- The fixed pivot on which a geared claw jaw turns. Its position sets the gear centres.
- Datum: the outer face of the claw's 2 mm front plate, which has a reamed 4.3 mm hole.
- The jaw is a 1.5 mm plate with a reamed 5 mm hole. Its near face should run 4.0 mm from the datum, in the plane of the mating gear.
- An M3 screw comes through from behind the plate. A 7 mm washer and a lock nut close the outer end, and must be fully tightened while the jaw stays free.
- Gear force on the jaw: up to 82 N, swinging 75°, without lubrication.
- 2,000 a year.

A tight nut and a free jaw need a sleeve that takes the clamping itself. I turn it from brass C360, which cuts cleanly and runs dry against anodised aluminium.

The bush has three steps:

- A 4.25 mm spigot, 1.5 mm long, enters the reamed hole. It is shorter than the plate is thick, so the shoulder seats fully.
- A 7 mm shoulder, 3.85 mm high, holds the jaw off the plate.
- A 4.95 mm journal carries the jaw with 0.05 mm of play. It is 1.8 mm long for a 1.5 mm jaw.

The jaw thus has 0.15 mm of play on each side of its 4.0 mm position, and the washer bears on the journal's end, not on the jaw. When the jaw lies against the washer, the journal's end chamfer leaves 1.2 mm of its thickness in contact. At 82 N the bearing pressure is then 82 / (4.95 × 1.2) = 14 MPa, modest for brass.

A 3.2 mm bore passes the screw, and both ends are chamfered 0.3 mm. Spigot and seat are turned in one set-up, so the seat is square to the spigot.

The part in FreeCAD (millimetres):

```python
"""Pivot bush. Seat on z = 0, the spigot below it and the journal above."""

import FreeCAD as App
import Part
from FreeCAD import Vector

SHEET = 2
M3_CLEAR = 3.2
EAR_T = 2.5
HORN_TOP = 18.5
PILLAR_L = 10
SPIGOT_D = 4.25
SPIGOT_L = 1.5
FRAME_HALF = 22  # from the claw's middle to the inner face of the front plate
JAW_INSIDE = FRAME_HALF - PILLAR_L - EAR_T + HORN_TOP
JAW_SHEET = 1.5
BUSH_D, BUSH_PIN, BUSH_END_PLAY, BUSH_CHAMFER = 7, 4.95, 0.15, 0.3
BUSH_SHOULDER = JAW_INSIDE - FRAME_HALF - SHEET - BUSH_END_PLAY
BUSH_L = BUSH_SHOULDER + JAW_SHEET + 2 * BUSH_END_PLAY


def end_rims(part):
    """The outer edges of the two ends of a solid turned piece."""
    rims = [e for e in part.Edges if isinstance(e.Curve, Part.Circle)]
    rims.sort(key=lambda e: e.CenterOfMass.z)
    return [rims[0], rims[-1]]


bush = Part.makeCylinder(BUSH_D / 2, BUSH_SHOULDER)
pin = Part.makeCylinder(BUSH_PIN / 2, BUSH_L)
spigot = Part.makeCylinder(SPIGOT_D / 2, SPIGOT_L, Vector(0, 0, -SPIGOT_L))
bush = bush.fuse(pin).fuse(spigot).removeSplitter()
bush = bush.makeChamfer(BUSH_CHAMFER, end_rims(bush))
hole = Part.makeCylinder(M3_CLEAR / 2, SPIGOT_L + BUSH_L + 2, Vector(0, 0, -SPIGOT_L - 1))

result = bush.cut(hole)
Part.show(result)
```
